- A thruster's propeller turns inside a ring nozzle. This part holds that nozzle on the motor's nose, in the water flowing to the propeller.
- Datum: shaft axis and the flat shoulder of the aluminium motor housing.
- Shoulder: 62 mm outside diameter, with a centring pilot 39.94 mm across and 12 mm long. Three M4 threads lie on a 25 mm radius.
- Nozzle: its front face lies 12 mm ahead of the shoulder and spans 182 to 204 mm diameter. Three M4 threads lie on a 95 mm radius, turned 60 degrees from the motor's.
- The propeller has only 2 mm of radial clearance in the nozzle.
- Load: a 300 N knock along the shaft, at one of the nozzle's fixings.
- Sea water to 100 m.
- 15 a year.

The nozzle must stay central and the water must get past, so the part is a small hub with three thin arms. A plate 12 mm thick spans the gap between shoulder and nozzle without spacers. I cut it by laser from 6061-T6, then face, bore and drill it, and hard anodise it like the housing.

The 40 mm bore fits the pilot with 0.06 mm of play, which protects the 2 mm gap at the blade tips.

Each arm is 7 mm wide across the flow and 12 mm deep along the shaft, where the knock bends it. At the end of the 6 mm root fillet, 300 N × 59 mm = 17.8 N m gives about 106 MPa, against some 270 for the plate. The three arms cover about 6% of the inlet.

Pads of 14 mm carry the nozzle's screws. The motor's screw heads are sunk 4.5 mm, so they stand clear of the turning parts.

CAD program (CadQuery, mm):

```python
"""Nozzle spider."""

import math
import cadquery as cq

CLEAR = {3: 3.4, 4: 4.5, 5: 5.5, 6: 6.6, 8: 9, 12: 13}
MOTOR_SHOULDER = 122
MOTOR_L = 134
MOTOR_NOSE_D = 62
MOTOR_PILOT_D = 40
SPIDER_ARMS, SPIDER_ARM_W, SPIDER_PAD_D, SPIDER_SCREW_R, NOZZLE_SCREW_R, SPIDER_ROUND = 3, 7, 14, 25, 95, 6
SPIDER_T = MOTOR_L - MOTOR_SHOULDER
SPIDER_SINK_D, SPIDER_SINK = 7.5, 4.5


def circle_of(count, first=0):
    return [first + k * 360 / count for k in range(count)]


arm = (
    cq.Workplane("XY")
    .box(NOZZLE_SCREW_R, SPIDER_ARM_W, SPIDER_T, centered=(False, True, False))
    .union(cq.Workplane("XY").center(NOZZLE_SCREW_R, 0).circle(SPIDER_PAD_D / 2).extrude(SPIDER_T))
)

spider = cq.Workplane("XY").circle(MOTOR_NOSE_D / 2).extrude(SPIDER_T)
for angle in circle_of(SPIDER_ARMS):
    spider = spider.union(arm.rotate((0, 0, 0), (0, 0, 1), angle))

# the corners where the arms run into the nose and the pads
spider = (
    spider.edges("|Z")
    .filter(lambda e: math.hypot(e.Center().x, e.Center().y) < NOZZLE_SCREW_R)
    .fillet(SPIDER_ROUND)
)

spider = (
    spider.faces(">Z").workplane(origin=(0, 0, 0))
    .hole(MOTOR_PILOT_D)
    .faces(">Z").workplane(origin=(0, 0, 0))
    .polarArray(SPIDER_SCREW_R, 60, 360, SPIDER_ARMS)
    .cboreHole(CLEAR[4], SPIDER_SINK_D, SPIDER_SINK)
    .faces(">Z").workplane(origin=(0, 0, 0))
    .polarArray(NOZZLE_SCREW_R, 0, 360, SPIDER_ARMS)
    .hole(CLEAR[4])
)

result = spider
```
